Over and under the front doors of a 762 mm wide switchgear section run horizontal rails. They carry the door above, steady the top of the door below, keep the latch and let in cooling air. The heaviest door weighs about 20 kg with its instruments.

Datum: section centreline, front plane, rail's mid-height.

- Post faces are 30 mm deep, with M6 threads 364.5 mm left and right at mid-height.
- Doors end 22 mm above and 22.5 mm below mid-height. The upper door's pivot boss reaches down to 20 mm and stands on the rail.
- 6 mm pivot pins enter the rail by at most 6 mm from above and below, 364 mm right and 13 mm deep.
- A 6 mm latch rod drops in from above, 360 mm left and 14 mm deep.

IP20, indoors, no fans. The rail must come off with a screwdriver. We need 960 a year.

A channel gives the doors two flanges to pivot in and leaves the front face free for air. It is folded from 2 mm DC01 after laser cutting, then powder-coated: 761 mm long, 40 mm high and 30 mm deep, so that it reaches the posts.

Shoulder screws go through 8.4 mm holes in the face and bear on the posts, so tightening them does not crush the channel. The pivot hole, 6.3 mm for a 6 mm pin, is within a millimetre of the right-hand screw's line. The door's 200 N therefore enters in front of the post and does not bend the rail's span. The pin's tip stops 10 mm from the screw.

The latch opening is 13 × 7 mm. It allows the rod 3.5 mm to either side but only 0.5 mm fore and aft, so the door stays shut without rattling far.

Air enters by 55 upright slots of 3 × 26 mm, 43 cm² in all, too narrow for a finger. Four 3 mm holes are also cut in the face.

The part in build123d (millimetres):

```python
"""Wide rail."""

from contextlib import nullcontext
from build123d import *
from build123d.topology import SkipClean

WIDE = 762
FRAME_T = 4
TRIM_T = 2
POST_W = 25
POST_Y = 30
SCREW_IN = FRAME_T + POST_W / 2
RAIL_H, RAIL_SLOT, RAIL_SLOT_PITCH = 40, (26, 3), 6.1
WIDE_RAIL_SLOTS = [(-240, 3), (-202, 3), (-173, 24), (33, 19), (190, 3), (228, 3)]  # first slot, count
WIDE_RAIL_HOLES = (-338, -254, 254, 338)
PIVOT_IN = 17
PIVOT_Y = 13
PIVOT_D = 6
LATCH_IN = 21
LATCH_Y = 14
LATCH_ROD_D = 6
KEEPER_W = 13
CUT = Mode.SUBTRACT
WAYS = {"x": (1, 0, 0), "y": (0, 1, 0), "z": (0, 0, 1)}


def across(axis, at):
    return {"x": Plane.YZ.offset(at), "y": Plane.XZ.offset(-at), "z": Plane.XY.offset(at)}[axis]


def push(sketch, axis, amount, mode):
    with SkipClean() if mode == CUT and len(sketch.faces()) > 8 else nullcontext():  # a field of slots leaves no faces to merge
        extrude(sketch, amount, dir=WAYS[axis], mode=mode)


def prism(axis, a, b, corners, mode=Mode.ADD):
    """An extruded outline; a third number rounds that corner."""
    points = [c[:2] for c in corners]
    if sum(p[0] * q[1] - p[1] * q[0] for p, q in zip(points, points[1:] + points[:1])) < 0:
        points.reverse()
    with BuildSketch(across(axis, a)) as outline:
        Polygon(*points, align=None)
        for u, v, radius in (c for c in corners if len(c) == 3):
            fillet(outline.vertices().sort_by_distance((u, v, 0))[0], radius)
    push(outline.sketch, axis, b - a, mode)


def pads(axis, a, b, w, h, spots=((0, 0),), r=0, mode=Mode.ADD):
    with BuildSketch(across(axis, a)) as outline:
        with Locations(*spots):
            RectangleRounded(w, h, r) if r else Rectangle(w, h)
    push(outline.sketch, axis, b - a, mode)


def rounds(axis, a, b, d, spots=((0, 0),), mode=Mode.ADD):
    with BuildSketch(across(axis, a)) as outline:
        with Locations(*spots):
            Circle(d / 2)
    push(outline.sketch, axis, b - a, mode)


def holes(axis, a, b, d, spots=((0, 0),)):
    rounds(axis, a, b, d, spots, CUT)


def bend_radius(t):
    return t if t < 6 else 1.25 * t if t < 12 else 1.6 * t


def folded(axis, a, b, t, path, radius=None):
    """Sheet of thickness t, bent along the middle line path."""
    points, left, right = [Vector(*p) for p in path], [], []
    ways = [(q - p).normalized() for p, q in zip(points, points[1:])]
    for point, before, after in zip(points, ways[:1] + ways, ways + ways[-1:]):
        shift = Vector(-(before + after).Y, (before + after).X) * (t / 2 / (1 + before.dot(after)))
        turn, inner = before.cross(after).Z, radius or bend_radius(t)
        radii = ((), ()) if abs(turn) < 1e-6 else ((inner,), (inner + t,)) if turn > 0 else ((inner + t,), (inner,))
        left.append(((point + shift).X, (point + shift).Y, *radii[0]))
        right.append(((point - shift).X, (point - shift).Y, *radii[1]))
    prism(axis, a, b, left + right[::-1])


def grid(centre, columns, rows, column_pitch, row_pitch):
    return [(centre[0] + (i - (columns - 1) / 2) * column_pitch, centre[1] + (k - (rows - 1) / 2) * row_pitch) for i in range(columns) for k in range(rows)]


def trim_screws(width, z):
    return grid((0, z), 2, 1, width - 2 * SCREW_IN, 0)


def trim_channel(width, z0, z1, screw_z=None):
    t = TRIM_T
    folded("x", 0.5 - width / 2, width / 2 - 0.5, t, [(POST_Y, z1 - t / 2), (t / 2, z1 - t / 2), (t / 2, z0 + t / 2), (POST_Y, z0 + t / 2)])
    if screw_z is not None:
        holes("y", 0, t, 8.4, trim_screws(width, screw_z))


def door_holes(width):
    holes("z", -RAIL_H / 2, RAIL_H / 2, PIVOT_D + 0.3, [(width / 2 - PIVOT_IN, PIVOT_Y)])
    pads("z", -RAIL_H / 2, RAIL_H / 2, KEEPER_W, LATCH_ROD_D + 1, [(LATCH_IN - width / 2, LATCH_Y)], 0.5, CUT)


width = WIDE
rows = WIDE_RAIL_SLOTS
spare_holes = WIDE_RAIL_HOLES

with BuildPart() as channel:
    trim_channel(width, -RAIL_H / 2, RAIL_H / 2, 0)
    holes("y", 0, TRIM_T, 3, [(x, 0) for x in spare_holes])
    door_holes(width)
    pads("y", 0, TRIM_T, RAIL_SLOT[1], RAIL_SLOT[0], [(x + k * RAIL_SLOT_PITCH, 0) for x, count in rows for k in range(count)], mode=CUT)

result = channel.part
```
